Between a toy's motor and its gear train, this gear turns the drive through a right angle, slows it 2.6 times and passes it on. Heights are from the motor's axis, which crosses this gear's 2 mm steel pin: the motor's ten-tooth pinion, module 0.5 and 6.3 mm across, reaches from 2.5 to 8.5 mm off the pin, and the next gear, 36 teeth of the same module with a profile shift of -0.3 and so 18.7 mm across, runs 11.5 mm away between -7.6 and -5.4 mm, with a pinion 6.3 mm across rising above it. Bosses of the case leave room from -8.4 to 1.65 mm; the motor turns at 13,000 rpm and gives up to 1.4 mN m, and the need is 100,000 a year.

A ratio of 2.6 to a ten-tooth pinion means 26 crown teeth. At module 0.5 their pitch matches the pinion's at 6.5 mm radius, so the teeth stand from 6.3 to 7.4 mm. Their flanks change along that length, because a crown tooth meets a straight pinion at a different angle at each radius.

The disc under them is 15.1 mm across. The next gear's pinion comes within 8.35 mm of this axis, which leaves 0.8 mm.

Below the disc is a ten-tooth pinion, 3.75 mm long, so the 2.2 mm wide next gear stays fully in mesh whatever the end play. A hub above runs up toward the other boss, and the whole has 0.25 mm of play.

At 1.4 mN m the motor loads a crown tooth with about 0.6 N. Acetal takes that easily and runs on the pin in a 2.12 mm bore. Injection moulding makes both sets of teeth in one piece, so they can't slip against each other.

The part in build123d (millimetres):

```python
"""Crown gear."""

import math
from build123d import *

DRAFT, PIN_DRAFT = 1, 0.6
MODULE = 0.5
PINION_TEETH = 10
CROWN_TEETH = 26
SHIFT = 0.3
BACKLASH = 0.06
GEAR_BORE = 2.12
HUB_D = 4
CROWN_LEVELS = (-8.3, -4.55, -3.3, -2.2, 1.5)  # pinion's end, disc, root and tip of the teeth, hub's end
CROWN_FLANKS = [(6.3, 0.48, 0.19), (7.4, 0.83, 0.08)]  # radius, half a tooth at its root and at its tip


def polar(r, angle, at=(0, 0)):
    return at[0] + r * math.cos(math.radians(angle)), at[1] + r * math.sin(math.radians(angle))


def lean(height, draft=DRAFT):
    return abs(height) * math.tan(math.radians(draft))


def pin(at, tip, root, d, draft=PIN_DRAFT):
    """A boss or a cored hole along z: d across at its tip, wider by the draft at its root."""
    place, length = Plane((*at, tip), x_dir=(1, 0, 0), z_dir=(0, 0, root - tip)), abs(root - tip)
    return Solid.make_cone(d / 2, d / 2 + lean(length, draft), length, place) if draft else Solid.make_cylinder(d / 2, length, place)


def lead_in(at, z, way, d, size=0.3):
    """The chamfer at the mouth z of a hole that opens toward way."""
    return Solid.make_cone(d / 2 - size / 2, d / 2 + 1.2 * size, 1.7 * size, Plane((*at, z - way * 1.5 * size), x_dir=(1, 0, 0), z_dir=(0, 0, way)))


def teeth(count, shift, z0, z1):
    """An involute spur gear with one tooth on +x."""
    pitch, pressure = MODULE * count / 2, math.radians(20)
    base, root, tip = pitch * math.cos(pressure), pitch + MODULE * (shift - 1.25), pitch + MODULE * (shift + 1)
    involute = lambda angle: math.tan(angle) - angle
    thick = MODULE * (math.pi / 2 + 2 * shift * math.tan(pressure)) - BACKLASH
    half = lambda r: math.degrees(thick / (2 * pitch) + involute(pressure) - involute(math.acos(min(base / r, 1))))
    edges = []
    for k in range(count):
        at = lambda r, side, turn=k: (*polar(r, 360 * turn / count + side * half(r)), z0)
        edges += [Edge.make_line(at(root, -1), at(base, -1)), Edge.make_three_point_arc(*(at(r, -1) for r in (base, (base + tip) / 2, tip))), Edge.make_line(at(tip, -1), at(tip, 1)),
                  Edge.make_three_point_arc(*(at(r, 1) for r in (tip, (base + tip) / 2, base))), Edge.make_line(at(base, 1), at(root, 1)), Edge.make_line(at(root, 1), at(root, -1, k + 1))]
    return Solid.extrude(Face(Wire(edges)), (0, 0, z1 - z0))


def face_teeth(count, flanks, root, tip, first):
    """Teeth that stand on a face, from the level root to tip; flanks: radius, half a tooth at its root and at its tip."""
    tooth = Solid.make_loft([Wire.make_polygon([(r, -low, root), (r, low, root), (r, high, tip), (r, -high, tip)]) for r, low, high in flanks], ruled=True)
    return [Rot(0, 0, 360 * (k + first) / count) * tooth for k in range(count)]


def bore(z0, z1, d):
    """A through bore with a lead-in at each end."""
    return [pin((0, 0), z0 - 1, z1 + 1, d, 0), lead_in((0, 0), z0, -1, d, 0.2), lead_in((0, 0), z1, 1, d, 0.2)]


end, disc, root, tip, top = CROWN_LEVELS
with BuildPart() as gear:
    add([teeth(PINION_TEETH, SHIFT, end, disc), pin((0, 0), disc, root, 2 * CROWN_FLANKS[1][0] + 0.3, 0), pin((0, 0), top, root, HUB_D)])
    add(face_teeth(CROWN_TEETH, CROWN_FLANKS, root, tip, 0.5))
    add(bore(end, top, GEAR_BORE), mode=Mode.SUBTRACT)

result = gear.part
```
